This ring joins a robot forearm to its joint and must measure the torque between them. Datum: joint axis, and the seam between the links; z runs into the forearm.

- Forearm: bore 100 mm, 28 deep, with six M5 screws coming in radially at z = 22, and a keyway for a 3 mm pin at 80°.
- Joint: bearing inner ring, bore 30, end face at z = 12.5. Six M3 screws and two 3 mm dowels on a 21 mm circle tie the ring to a hub behind it.
- A fixed plate ends at z = 15.5. Its 5 mm round lug, at radius 33, reaches z = 18. With the joint at 0° the lug stands at 30° on the ring; angles count from an M5 screw. The joint turns ±166° and must be stopped 4° beyond.
- Cables pass the centre through a tube, 12 mm outside and 10.5 mm inside, which ends against the ring at z = 10.5.
- Torque 12 N m, 36 at peak; tilting moment 30 N m.
- Strain gauges will be bonded on.
- 20 a year.

Torque has to strain the metal where gauges can sit, while the tilting moment passes without upsetting the reading. I part a hub from a rim by six windows, which leaves six spokes, 8 mm wide and 5 mm thick. Gauges go on the spokes' flanks at half thickness, where tilt causes no bending strain.

At 30 N m of tilt the worst spoke takes 30 / (3 × 0.024) = 417 N, about 70 MPa in bending. At the spokes' outer ends the groove of the end stop leaves only 2.7 of the 5 mm, but there they have spread to 23 mm: 417 × 6 / (23 × 2.7² / 6) = 90 MPa. 7075-T6 stands that with a wide margin and springs back cleanly. The price of stiff spokes is a small signal.

The rim is 12 mm high and 99.96 mm across, with six radial M5 threads and a reamed hole for the pin. A 29.98 mm spigot centres the hub in the bearing.

The end stop costs no extra part: a groove 5.5 wide and 2.3 deep runs 340° round the rim's underside. At peak torque the lug presses with 36 / 0.033 / (5 × 2) = 109 MPa.

It is turned, then milled and drilled in a jig.

CAD program (FreeCAD, mm):

```python
"""Middle torque sensor."""

import math
import FreeCAD as App
import Part
from FreeCAD import Vector

TUBE_BORE = 10.5
STOP_PAST = 4
STOP_GROOVE = 2.3
CLOCK_PIN = (3, 6)
CLOCK_ANGLE = 80
CLOCK_PROUD = 1.1
SLIP = 0.04
PIN_TIGHT = 0.01
PITCH = {2: 0.4, 3: 0.5, 4: 0.7, 5: 0.8, 6: 1, 8: 1.25, 10: 1.5}
CLEAR = {2: 2.4, 3: 3.4, 4: 4.5, 5: 5.5, 6: 6.6, 8: 9, 10: 11}
UP, DOWN = Vector(0, 0, 1), Vector(0, 0, -1)

seat, depth, ring, screw = 100, 28, 12, 5
limits, stop_middle = (-166, 166), 30  # J5
bearing_bore = 30
plate_t = 3
web, spoke, rim_r = 5, 8, 30
cup_screws = (6, 21, 3)
dowel, dowel_pcd = 3, 21
stop_lug, stop_r = 5, 33

rim = depth - ring
screws_at = depth - ring / 2
nose = rim - 0.5 - plate_t
top = rim + web


def polar(radius, angle, z=0):
    return Vector(radius * math.cos(math.radians(angle)), radius * math.sin(math.radians(angle)), z)


def circle_of(pcd, count, z=0, first=0):
    return [polar(pcd / 2, first + 360 * k / count, z) for k in range(count)]


def chamfered(points):
    """A closed outline; a third number on a corner is its chamfer."""
    out = []
    for before, corner, after in zip(points[-1:] + points, points, points[1:] + points[:1]):
        for other in (before, after) if len(corner) > 2 else ():
            t = corner[2] / math.dist(corner[:2], other[:2])
            out.append((corner[0] + (other[0] - corner[0]) * t, corner[1] + (other[1] - corner[1]) * t))
        out += [corner] * (len(corner) == 2)
    return out


def turned(points):
    """A turned piece, from (radius, z) corners."""
    corners = [Vector(r, 0, z) for r, z in chamfered(points)]
    return Part.Face(Part.makePolygon(corners + corners[:1])).revolve(Vector(0, 0, 0), UP, 360)


def slot_arc(radius, start, end, width, z, height):
    """A slot with round ends along an arc about the axis, from one angle to the other."""
    inner, outer, middle = radius - width / 2, radius + width / 2, (start + end) / 2
    start_tip = polar(radius, start, z) + polar(width / 2, start - 90)
    end_tip = polar(radius, end, z) + polar(width / 2, end + 90)
    arcs = [
        Part.Arc(polar(outer, start, z), polar(outer, middle, z), polar(outer, end, z)),
        Part.Arc(polar(outer, end, z), end_tip, polar(inner, end, z)),
        Part.Arc(polar(inner, end, z), polar(inner, middle, z), polar(inner, start, z)),
        Part.Arc(polar(inner, start, z), start_tip, polar(outer, start, z)),
    ]
    return Part.Face(Part.Wire([arc.toShape() for arc in arcs])).extrude(UP * height)


def plain(at, along, d, depth, mouth=()):
    """The tool for a hole, with the drill's point at its end."""
    r = d / 2
    tool = turned([(0, 0), *(mouth or [(r, 0)]), (r, depth), (0, depth + 0.6 * r)])
    tool.Placement = App.Placement(at, App.Rotation(UP, along) * App.Rotation(UP, 40))
    return tool


def tapped(at, along, m, depth):
    """The tool for a threaded hole: the thread at its major diameter."""
    pitch = PITCH[m]
    d = round(m - pitch, 1)
    return plain(at, along, d, depth + 2 * pitch, [(m / 2, 0), (m / 2, depth), (d / 2, depth)])


def clock_hole(z):
    return plain(polar(seat / 2, CLOCK_ANGLE, z), polar(-1, CLOCK_ANGLE), CLOCK_PIN[0] - PIN_TIGHT, CLOCK_PIN[1] - CLOCK_PROUD)


def cup_holes(z, depth):
    count, pcd, m = cup_screws
    return [plain(at, DOWN, CLEAR[m], depth) for at in circle_of(pcd, count, z)]


def dowel_holes(z, depth, play=SLIP):
    """Two dowels, tight in the hub behind the ring, clock the ring to it and carry the torque."""
    return [plain(at, DOWN, dowel + play, depth + 1) for at in circle_of(dowel_pcd, 2, z, 180 / cup_screws[0])]


def torque_sensor_profile():
    outside, bore = (seat - SLIP) / 2, (bearing_bore - 0.02) / 2
    hub = bearing_bore / 2 + 3
    return [(TUBE_BORE / 2, nose - 2), (bore, nose - 2, 0.4), (bore, nose), (hub, nose), (hub, rim), (outside, rim, 0.3), (outside, depth, 0.3), (rim_r, depth, 0.5),
            (rim_r, top), (TUBE_BORE / 2, top, 1)]


def torque_sensor_holes():
    radial = [tapped(polar(seat / 2, a, screws_at), polar(-1, a), screw, ring) for a in range(0, 360, 60)]
    return radial + cup_holes(top, top - nose + 3) + dowel_holes(top, top - nose + 3) + [clock_hole(screws_at)]


def stop_groove():
    """Start and end angle of the groove in which the stop lug runs, and its width."""
    swing = (limits[1] - limits[0]) / 2 + STOP_PAST
    return stop_middle - swing, stop_middle + swing, stop_lug + 0.5


def sensor_windows():
    """Centre radius, width and half angle of the windows between the six spokes."""
    inner, outer = bearing_bore / 2 + 3.5, rim_r - 0.5
    width = min(outer - inner, 12)
    radius = outer - width / 2
    return radius, width, 30 - math.degrees(math.asin((width + spoke) / 2 / radius))


part = turned(torque_sensor_profile()).rotated(Vector(0, 0, 0), UP, 30)

radius, width, half = sensor_windows()
part = part.cut([slot_arc(radius, a - half, a + half, width, rim, web) for a in range(0, 360, 60)])

start, end, wide = stop_groove()
part = part.cut(slot_arc(stop_r, start, end, wide, rim, STOP_GROOVE))

part = part.cut(torque_sensor_holes())

result = part
Part.show(result)
```
